In a robot vacuum's dirt bin, a snap-on lid closes the filter's pocket. This part keeps air from slipping in round the lid.

Datum: the middle of the pocket's front inner edge; distances run rearward and to each side. Sizes leave out the draft, which opens the pocket 0.15 mm further on every side at the rim, and narrows rim and ledge by as much.

- The pocket's rim is flat. Its inner edge runs 55.4 mm to each side and 50 mm to the rear, and the rim is 1.6 mm wide.
- In front, the ledge is 1.6 mm wide, and the lid ends 1.35 mm ahead of the datum.
- A collar under the lid reaches down into the pocket, 1 mm inside the side and rear edges.
- The closed lid lies 1.4 mm above the rim, give or take moulding tolerance.
- Suction: 1,300 Pa.
- Three small snaps hold the lid, so the part may push it up with 15 N at most.
- The lid is opened often, in fine dust.
- 60,000 a year.

The snaps set the limit, so the gasket must be soft and narrow. It is a closed frame of foam, 2 mm thick, glued to the lid's underside and squeezed to 1.4 mm. That 30 % takes up uneven mouldings.

The bands are about 2.4 mm wide, which gives some 760 mm² in all. About 440 mm² of that bears on the rim and ledge, draft included. With foam of 14 kPa at most at 25 %, the push is about 6 N, a little more at 30 %. That is under the 15 N allowed, and well above what 1,300 Pa needs to be sealed.

At the sides and rear the frame starts at the pocket's edge, so the lid's collar passes inside it, and it covers the whole rim with 0.8 mm to spare. In front it starts 1 mm behind the ledge and ends just inside the lid's edge. One cut from sheet makes it, with no joint that could leak.

CAD program (FreeCAD, mm):

```python
"""Lid gasket, lying flat on z = 0; its top is glued to the lid. x is forward, and the brief's datum lies at x = -66.4, y = 0."""

import FreeCAD as App
import Part
from FreeCAD import Vector

FILTER_X0 = -116
FILTER_HALF = 55
FILTER_PLAY = 0.4
LID_GASKET = (2, 1.4)
LID_LEDGE_X = -66.4


def filter_plan(grow, front, height):
    x0 = FILTER_X0 - grow
    half = FILTER_HALF + grow
    block = Part.makeBox(front - x0, 2 * half, height, Vector(x0, -half, 0))
    uprights = [e for e in block.Edges if e.BoundBox.ZLength > height / 2]
    return block.makeFillet(2 + grow, uprights)


def make_lid_gasket():
    outer = filter_plan(FILTER_PLAY + 2.4, LID_LEDGE_X + 1.3, LID_GASKET[0])
    inner = filter_plan(FILTER_PLAY, LID_LEDGE_X - 1, LID_GASKET[0])
    return outer.cut(inner)


result = make_lid_gasket()
Part.show(result)
```
